- Job: lower clamp plate of a small quadcopter. It holds four arm roots from below and carries the camera bay at the nose.
- Datum: craft centre, x across, y to the rear, in mm.
- Arms: about 12 wide, on the top face, 39.5 degrees from the x axis. M3 screws at (±24.7, ±20.4) and (±14.5, ±27.5).
- Board screws, M3: squares of 30.5 and 20 about the centre.
- Nose posts: M3 at (±13, -73.5).
- Two upright camera plates, 2 thick, at x = ±12.5. Their tabs are 4 long, at y = -67.5 and -53, and reach 2 below the top face.
- Load: at full thrust each arm lifts 16 N at 112.5 from the centre, and its inner end presses down with about 38 N.
- Outdoors, frequent crashes. Every gram counts.
- The maker cannot cut fibre laminates.
- 2,000 a year.

The plate has to be stiff, light and flat. With laminates ruled out, 7075-T6 sheet gives high strength for its weight. It is routed from 2 mm sheet, so the camera plates' tabs end flush with the underside.

Four lobes follow the arms out to 37 mm, which puts metal under each root past its outer screw. A forward strip about 33 mm wide carries the nose posts and the tab slots. The slots are 0.1 mm larger than the tabs each way and have round reliefs at their ends, because a cutter leaves no square corner.

Pockets 1.2 mm deep in the underside save weight and leave a 0.8 mm floor. They stop short of the screws, so the heads bear on full thickness. Pocket corners have radii of 1.3 mm or more for the cutter. The plate also has an 11 mm hole at the centre, a window in the nose strip and two spare M2 holes.

The part in CadQuery (millimetres):

```python
"""Nose plate."""

import math
import cadquery as cq

PLATE_T = 2
NOSE_AT = (13, -73.5)
MID_AT = (14.5, 27.5)
M3_CLEAR = 3.2
M2_CLEAR = 2.2
STACK_PITCH, SMALL_PITCH = 30.5, 20  # standard flight stack patterns
ARM_ANGLE = 39.5
ARM_BOLT = 32
LOBE_END, LOBE_HALF, WAIST = 37, 6.2, 17
NOSE_EDGE = [(0, -73.2, 2), (13, -79, 2), (16.3, -76.3, 2), (16.3, -35, 5)]
NOSE_BACK = [(18, 31.5, 3), (10.5, 31.5, 3), (0, 21, 6)]
NOSE_WINDOW = [(0, -56, 2), (6, -50, 2), (6, -42, 2), (0, -36, 2)]
CENTRE_WINDOW = 11
NOSE_EYE = (13.5, -41)
PLATE_FLOOR = 0.8
POCKET_CORNER = 1.3
WAIST_POCKET = [(7.5, 2.5, 2), (15, 10, POCKET_CORNER)]
LOBE_POCKET = [(3, 8, 2), (14, 19, 3), (20, 19, 2), (22.5, 27, 2), (18.5, 29, POCKET_CORNER), (18, 24, 3)]
FORK_POCKET = [(7, 24, 2), (0, 17.5, 8)]
NOSE_POCKET = [(11, -24, 3), (9.5, -38, 10), (9.5, -74.5, 2), (0, -70.5, 4)]
CHEEK_X = 12.5
TAB_L, TAB_PLAY, RELIEF_D = 4, 0.1, 1.6
FOOT_TABS = (-67.5, -53)
ROTORS = [("rear right", -1, 1, -1, 30), ("front right", -1, -1, 1, 85), ("rear left", 1, 1, 1, 36), ("front left", 1, -1, -1, 89)]
SIDES = (-1, 1)
QUARTERS = [(sx, sy) for _, sx, sy, _, _ in ROTORS]


def turned(x, y, angle):
    c, s = math.cos(math.radians(angle)), math.sin(math.radians(angle))
    return x * c - y * s, x * s + y * c


def on_arm(along, across=0, sx=1, sy=1):
    """Plan position of a point of an arm; across counts toward the body's long axis."""
    x, y = turned(along, across, ARM_ANGLE)
    return sx * x, sy * y


def pair(at):
    return [(side * at[0], at[1]) for side in SIDES]


def four(at):
    return [(sx * at[0], sy * at[1]) for sx, sy in QUARTERS]


def square(pitch, y=0):
    return [(a, y + b) for a, b in four((pitch / 2, pitch / 2))]


def both_sides(half):
    return half + [(-x, y, r) for x, y, r in reversed(half) if x]


def forward(corners):
    return [(x, -y, r) for x, y, r in corners]


def rounded(corners):
    """Sketch of a polygon whose corners (x, y, radius) are filleted."""
    if sum(a[0] * b[1] - a[1] * b[0] for a, b in zip(corners, corners[1:] + corners[:1])) < 0:
        corners = corners[::-1]
    sketch = cq.Sketch().polygon([corner[:2] for corner in corners + corners[:1]])
    for x, y, radius in corners:
        if radius:
            corner = cq.selectors.NearestToPointSelector((x, y, 0))
            sketch = sketch.reset().vertices(corner).fillet(radius)
    return sketch.reset()


def prism(corners, height):
    return cq.Workplane("XY").placeSketch(rounded(corners)).extrude(height)


def cut_tab_slots(body, rows):
    """Slots for the camera plates' tabs, with cutter reliefs at both ends."""
    width, length = PLATE_T + TAB_PLAY, TAB_L + TAB_PLAY
    slots = [at for y in rows for at in pair((CHEEK_X, y))]
    reliefs = [(x, y + end * (length - RELIEF_D) / 2) for x, y in slots for end in SIDES]
    return (
        body.pushPoints(slots)
        .rect(width, length)
        .cutBlind(PLATE_T)
        .pushPoints(reliefs)
        .slot2D(width + RELIEF_D, RELIEF_D)
        .cutBlind(PLATE_T)
    )


def lobes():
    """The +x edge of the two plates that clamp the arms, from front to rear."""
    rear = [(WAIST, 6, 4), (*on_arm(LOBE_END - 3, -LOBE_HALF), 2), (*on_arm(LOBE_END, -LOBE_HALF + 3), 2), (*on_arm(LOBE_END, LOBE_HALF), 2)]
    return forward(rear[::-1]) + rear


def clamp_holes():
    return four(MID_AT) + square(STACK_PITCH) + square(SMALL_PITCH)


def side_pockets(half):
    """One on each side of the long axis, from the rear half of the one at +x."""
    return [[(side * x, y, r) for x, y, r in half + forward(half[::-1])] for side in SIDES]


def nose_pockets():
    return side_pockets(WAIST_POCKET) + [both_sides(LOBE_POCKET + FORK_POCKET), both_sides(forward(LOBE_POCKET) + NOSE_POCKET)]


plate = prism(both_sides(NOSE_EDGE + lobes() + NOSE_BACK), PLATE_T)
plate = plate.cut(prism(both_sides(NOSE_WINDOW), PLATE_T))
plate = cut_tab_slots(plate, FOOT_TABS)
plate = (
    plate.pushPoints(clamp_holes() + four(on_arm(ARM_BOLT)) + pair(NOSE_AT))
    .circle(M3_CLEAR / 2)
    .cutBlind(PLATE_T)
    .pushPoints(pair(NOSE_EYE))
    .circle(M2_CLEAR / 2)
    .cutBlind(PLATE_T)
    .pushPoints([(0, 0)])
    .circle(CENTRE_WINDOW / 2)
    .cutBlind(PLATE_T)
)
for pocket in nose_pockets():
    plate = plate.cut(prism(pocket, PLATE_T - PLATE_FLOOR))

result = plate
```
